A robot's rubber bumper needs a stiff backing that slides when touched. Datum: the middle of the base on the floor; y rearward, mm.
- Rubber strip, bonded on, z 22 to 54, round the front half. The backing's inner face, 3 inside the rubber's: arcs of radius 330, 242 ahead and 238 aside, corners 175.
- Slides 6 rearward over a plate whose top is at z 38, then meets that plate's edge; struck at a corner, it may slew.
- Held by three shoulder screws, 8 thick and 20 long, standing on the plate at (0, −208) and (±180, −126).
- Two springs of 9.5 diameter push it forward at x ±136, z 48, from seats at y −145; fitted length 22. Each is centred by an M4 screw.
- Two switch plungers at x ±161, z 48, reach forward to y −167.
- The skirt above has radius 231 and ends at z 62. The gap to it should look closed.
- 2,000 a year; wiped with disinfectant.

Backing, ledge, guides and spring seats in one piece mean a moulding. ABS is tough enough for slow touches and takes paint.

The section is an angle: a 3 mm wall behind the rubber, and a 3.5 mm ledge on top that closes the gap and slides in under the skirt's hem.

Three tongues, 24 mm wide, reach inward from the ledge to the screws. Their slots are 14.7 mm long, which lets an 8 mm shoulder move 6.7. The plate's edge therefore stops the bumper before the screws do. The middle slot is 8.5 mm wide and guides; the outer ones are 9.6, so that a blow on a corner can slew the part. The tongues lie 0.5 mm under the screw heads.

At each corner a 3 mm lug hangs from the ledge to the plate. It takes the spring and works the switch, and its foot serves as a runner. The hole for the spring's screw is drilled afterwards, because it lies across the mould's opening.

CAD program (CadQuery, mm):

```python
"""Bumper carrier."""

import math

import cadquery as cq

SIDES = (-1, 1)
CLEAR = {3: 3.4, 4: 4.5, 5: 5.5, 6: 6.6, 8: 9}  # ISO 273 medium
WALL = 3
SKIRT_R = 231
BUMPER_SIDE, BUMPER_FRONT, BUMPER_ARC, BUMPER_CORNER, BUMPER_END = 238, 242, 330, 175, 6
BUMPER_Z = (22, 54)
LIP_TOP = 57.5
LIP_W = 7
BUMPER_TRAVEL = 6  # then the carrier's wall lies against the bottom plate's edge
TONGUE, LUG_X, LUG_Y = (24, 11), 124, -167  # a tongue's width and its reach past the guide
GUIDES = [(-180, -126), (0, -208), (180, -126)]
GUIDE_D = 8
RETURN_X = 136
RETURN_Z = 48
PLATE_Z = 30
PLATE_T = 8
FLOOR_Z = PLATE_Z + PLATE_T


def bumper_plan(grow=0, z=0):
    """The plan of the carrier's inner face, open aft: arcs ahead and at the sides, blended at the corners."""
    arc, corner = BUMPER_ARC + grow, BUMPER_CORNER + grow
    ahead, aside = BUMPER_ARC - BUMPER_FRONT, BUMPER_ARC - BUMPER_SIDE

    # the corner's centre is equally far from the centres of the front and side arcs
    gap = math.hypot(ahead, aside)
    h = math.sqrt((BUMPER_ARC - BUMPER_CORNER) ** 2 - (gap / 2) ** 2)
    cx, cy = -aside / 2 + h * ahead / gap, ahead / 2 - h * aside / gap

    end = math.asin(BUMPER_END / arc)
    side = math.atan2(cy, cx + aside)
    front = math.atan2(cy - ahead, cx)

    def on(x, y, r, angle):
        return (x + r * math.cos(angle), y + r * math.sin(angle))

    right = [
        on(-aside, 0, arc, end),
        on(-aside, 0, arc, (end + side) / 2),
        on(-aside, 0, arc, side),
        on(cx, cy, corner, (side + front) / 2),
        on(cx, cy, corner, front),
    ]
    points = right + [(0, -BUMPER_FRONT - grow)] + [(-x, y) for x, y in reversed(right)]
    plan = cq.Workplane("XY", origin=(0, 0, z)).moveTo(*points[0])
    for middle, stop in zip(points[1::2], points[2::2]):
        plan = plan.threePointArc(middle, stop)
    return plan


def round_bumper(section):
    """A section (outward, z) swept round the bumper's plan."""
    angle = math.asin(BUMPER_END / BUMPER_ARC)
    out = (math.cos(angle), math.sin(angle), 0)
    start = (BUMPER_SIDE - BUMPER_ARC + BUMPER_ARC * out[0], BUMPER_END, 0)
    plane = cq.Plane(origin=start, xDir=out, normal=(out[1], -out[0], 0))
    return cq.Workplane(plane).placeSketch(section).sweep(bumper_plan())


def carrier_moulding():
    """An angle whose ledge closes the gap to the skirt. Under the skirt it has three slotted tongues, and a lug at each corner for spring and switch."""
    (low, high), (width, reach) = BUMPER_Z, TONGUE
    (_, front), (x, y) = GUIDES[1:]
    thick = LIP_TOP - high
    base = cq.Workplane("XY", origin=(0, 0, high))

    ledge = (
        bumper_plan(WALL, high).close().extrude(thick)
        .cut(base.circle(SKIRT_R + 1).extrude(thick))
        .union(base.center(0, front + reach - 30).rect(width, 60).extrude(thick))
        .union(
            base.pushPoints(
                [(s * (x - reach + 30), y - BUMPER_TRAVEL / 2) for s in SIDES]
                + [(s * (LUG_X + 30), LUG_Y + 1 - width / 2) for s in SIDES]
            )
            .rect(60, width)
            .extrude(thick)
        )
    )
    slot = GUIDE_D + BUMPER_TRAVEL + 0.7
    for (gx, gy), play in zip(GUIDES, (1.6, 0.5, 1.6)):  # longer than the travel, which spares the screws; the outer ones let it slew
        ledge = ledge.cut(
            base.center(gx, gy + GUIDE_D / 2 + 0.05 - slot / 2)
            .rect(GUIDE_D + play, slot)
            .extrude(thick)
            .edges("|Z")
            .fillet(GUIDE_D / 2)
        )

    # the lug, and runners on the bottom plate
    drop = FLOOR_Z + 0.05 - high
    ledge = (
        ledge
        .union(base.center(0, front + reach - 2).rect(width - 2, 2.4).extrude(drop, taper=0.6))
        .union(
            base.pushPoints([(s * (x - reach + 2), y - BUMPER_TRAVEL / 2) for s in SIDES])
            .rect(2.4, width - 2)
            .extrude(drop, taper=0.6)
        )
        .union(
            base.pushPoints([(s * (LUG_X + 1 + 40), LUG_Y - WALL / 2) for s in SIDES])
            .rect(80, WALL + 0.1)
            .extrude(drop, taper=0.6)
        )
        .intersect(bumper_plan(WALL / 2).close().extrude(LIP_TOP))
    )

    section = (
        cq.Sketch()
        .polygon([
            (0.2, low), (WALL, low), (WALL + 0.4, high), (LIP_W, high),
            (LIP_W - 0.1, LIP_TOP), (-0.2, LIP_TOP), (-0.2, high), (0.2, low),
        ])
        .vertices(">XY")
        .fillet(2)
        .reset()
    )
    return ledge.union(round_bumper(section))


depth = 7

holes = (
    cq.Workplane("XZ", origin=(0, LUG_Y, RETURN_Z))
    .pushPoints([(s * RETURN_X, 0) for s in SIDES])
    .circle(CLEAR[4] / 2)
    .extrude(depth, both=True)
)

result = carrier_moulding().cut(holes)
```
